At the open end of a log splitter's hydraulic cylinder, this part closes the 101.6 mm bore and guides and seals a 44.45 mm rod. From its inner face, where the piston stops with up to 195 kN, the distances are as follows. An oil hole in the tube ends 1 mm short of the face. The plain bore runs to 22 mm. A split ring of 4.5 mm round wire, centred on a 101.6 mm circle at 29.4 mm, takes all outward load into the tube, provided that it can't close inward. The tube ends at 47.4 mm, and the wedge comes no nearer than 73 mm. Oil reaches 241 bar, and dirt and rain come from outside. The rod's guide should lie as far from the inner face as possible. A dealer must be able to free the ring with hand tools, yet the part must not slide inward in use. We make 5,000 a year.

Ductile iron is strong enough and turns easily, so I turn the gland from iron bar, with bore, grooves and outside in one chucking.

A rounded seat takes the ring, and a 96.9 mm neck lies inside it, so that it can't close. The neck ends level with the ring, at 31.65 mm. Two tapped M6 holes in that face take screws whose washers overlap the ring and stop the gland from sliding in. With them removed, 5 mm of inward travel frees the ring.

The outer O-ring's groove, with room for a backup ring, ends at 20.2 mm, inside the plain bore.

A 65 mm nose reaches out to 63.4 mm and holds the rod seal and the wiper. That lets the guide band's 19.3 mm groove lie as far out as 40.3 mm. Round the rod seal the nose is 5.5 mm thick, and oil loads it to 24.1 × (65² + 54²) / (65² − 54²) = 131 MPa.

CAD program (CadQuery, mm):

```python
"""Gland."""

from math import radians, sqrt, tan
import cadquery as cq

BORE = 101.6
STROKE = 609.6
LEAD_ANGLE = 20  # of the lead-ins for the seals
EDGE = 0.5  # broken edges
BARREL_L = 730
RING_WIRE = 4.5
RING_AT = BARREL_L - 18  # the lip beyond it holds the ring's wedging force
CAP_T = 23
CAP_PROUD = 3
PISTON_AT = CAP_T - CAP_PROUD
PISTON_L = 53
ROD_D = 44.45
GLAND_AT = PISTON_AT + PISTON_L + STROKE
GLAND_D = BORE - 0.05
GLAND_BORE = ROD_D + 0.35
GLAND_LEAD = 2
NOSE_D = 65
NOSE_OUT = 16  # the nose holds rod seal and wiper, so that the wear band lies far from the piston
NOSE_R = 1  # at its root and its edge
GLAND_L = BARREL_L + NOSE_OUT - GLAND_AT
SEAT_AT = RING_AT - GLAND_AT
NECK_D = BORE - RING_WIRE - 0.2  # unpainted; lies inside the ring and keeps it open
NECK_LEAD = 1
FACE_AT = SEAT_AT + RING_WIRE / 2  # level with the ring, so that the keeper washers lie on both
ORING_GROOVE = (14, 6.2, 96)  # ISO 3601-2 section with one backup ring
BAND_GROOVE = (21, 19.3, ROD_D + 3.2)  # for a 1/16 x 3/4 in wear ring
CUP_GROOVE = (43, 8.7, 54)  # for a 1.75 x 2.125 x 0.312 in U-cup
WIPER_GROOVE = (55.5, 5, 54)  # for a 1.75 in snap-in wiper
WIPER_MOUTH = 50.5
KEEPER_D = 6
KEEPER_R = 42
KEEPER_CORE, KEEPER_TAP, KEEPER_DRILL = 5, 12, 15


def lead(length):
    """How far a lead-in of that length narrows, a side."""
    return length * tan(radians(LEAD_ANGLE))


def cut_grooves(body, from_d, *grooves):
    """Takes grooves, sunk from the diameter from_d, out of a turned body."""
    for start, width, root in grooves:
        groove = (
            cq.Workplane("XY", origin=(0, 0, start))
            .circle(max(from_d, root) / 2)
            .circle(min(from_d, root) / 2)
            .extrude(width)
        )
        body = body.cut(groove)
    return body


r, neck, nose, bore, mouth = GLAND_D / 2, NECK_D / 2, NOSE_D / 2, GLAND_BORE / 2, WIPER_MOUTH / 2
wire_r = RING_WIRE / 2
seat_r = neck + wire_r  # centre of the ring's wire

gland = (
    cq.Workplane("XZ")
    .moveTo(bore + EDGE, 0)
    .lineTo(r - lead(GLAND_LEAD), 0)
    .lineTo(r, GLAND_LEAD)
    # seat for the retaining ring
    .lineTo(r, SEAT_AT - sqrt(wire_r**2 - (r - seat_r) ** 2))
    .threePointArc((seat_r - wire_r / sqrt(2), SEAT_AT - wire_r / sqrt(2)), (neck, SEAT_AT))
    .lineTo(neck, FACE_AT - NECK_LEAD)
    .lineTo(neck - lead(NECK_LEAD), FACE_AT)
    .lineTo(nose + NOSE_R, FACE_AT)
    .tangentArcPoint((-NOSE_R, NOSE_R))
    .lineTo(nose, GLAND_L - NOSE_R)
    .tangentArcPoint((-NOSE_R, NOSE_R))
    .lineTo(mouth, GLAND_L)
    .lineTo(mouth, WIPER_GROOVE[0])
    .lineTo(bore, WIPER_GROOVE[0])
    .lineTo(bore, EDGE)
    .close()
    .revolve(360, (0, 0, 0), (0, 1, 0))
)
gland = cut_grooves(gland, GLAND_D, ORING_GROOVE)
gland = cut_grooves(gland, GLAND_BORE, BAND_GROOVE, CUP_GROOVE, WIPER_GROOVE)

keepers = [(KEEPER_R, 0), (-KEEPER_R, 0)]
gland = (
    gland.copyWorkplane(cq.Workplane("XY", origin=(0, 0, FACE_AT)))
    .pushPoints(keepers)
    .hole(KEEPER_D, KEEPER_TAP)
    .pushPoints(keepers)
    .hole(KEEPER_CORE, KEEPER_DRILL)
)

result = gland
```
